The crank of our pasta maker is a cast wheel, and a loose handgrip turns on a pin that stands out from it. This note covers that pin; we need 3,000 a year.

The wheel offers a through hole tapped M10 x 1.5, threaded 12 mm deep from its outer face. A standard M10 nut, 8.4 mm high, lies against that face and locks the pin. The grip comes next: 76 mm long, 10.4 mm bore, 20 mm across at its outer end. It needs about 1 mm of end play in all and must not come off.

A hand pushes sideways with 50 N, at worst at the grip's far end, 85 mm from the wheel. The pin has to be tightened with an ordinary spanner from outside. Hands are floury and sometimes damp.

The far-end push sets the strength: 50 N × 85 mm = 4.3 N m at the wheel's face. In the M10 thread's 8.16 mm core that is 80 MPa, which C45 steel carries with a wide margin.

I turn the pin from 12.7 mm hexagon bar, so the head is simply what is left of the bar. It is 4.5 mm high, takes a spanner, and is too wide for the grip's 10.4 mm bore.

From the wheel's face to the head is 85.4 mm: the 8.4 mm nut, the 76 mm grip and 1 mm of play. Below the face, 12 mm of thread fills the wheel's tapped length. The thread runs on 10.9 mm above the face, past the nut, and ends without a relief groove, which would weaken the pin close to where it bends most. The end has a 1 mm chamfer, and zinc guards against damp hands.

The model, in CadQuery:

```python
"""Grip spindle."""

import math

import cadquery as cq

GRIP_L = 76
GRIP_PLAY = 0.5
SPINDLE_D, SPINDLE_AF, SPINDLE_HEAD, SPINDLE_THREAD = 10, 12.7, 4.5, 12
GRIP_NUT_H = 8.4  # locks the spindle's M10 thread in the wheel
SPINDLE_L = GRIP_NUT_H + GRIP_L + 2 * GRIP_PLAY

spindle = (
    cq.Workplane("XY")
    .workplane(offset=-SPINDLE_THREAD)
    .circle(SPINDLE_D / 2)
    .extrude(SPINDLE_THREAD + SPINDLE_L)
    .faces("<Z")
    .edges()
    .chamfer(1)
)
head = (
    cq.Workplane("XY")
    .workplane(offset=SPINDLE_L)
    .polygon(6, SPINDLE_AF / math.cos(math.pi / 6))
    .extrude(SPINDLE_HEAD)
)

result = spindle.union(head)
```
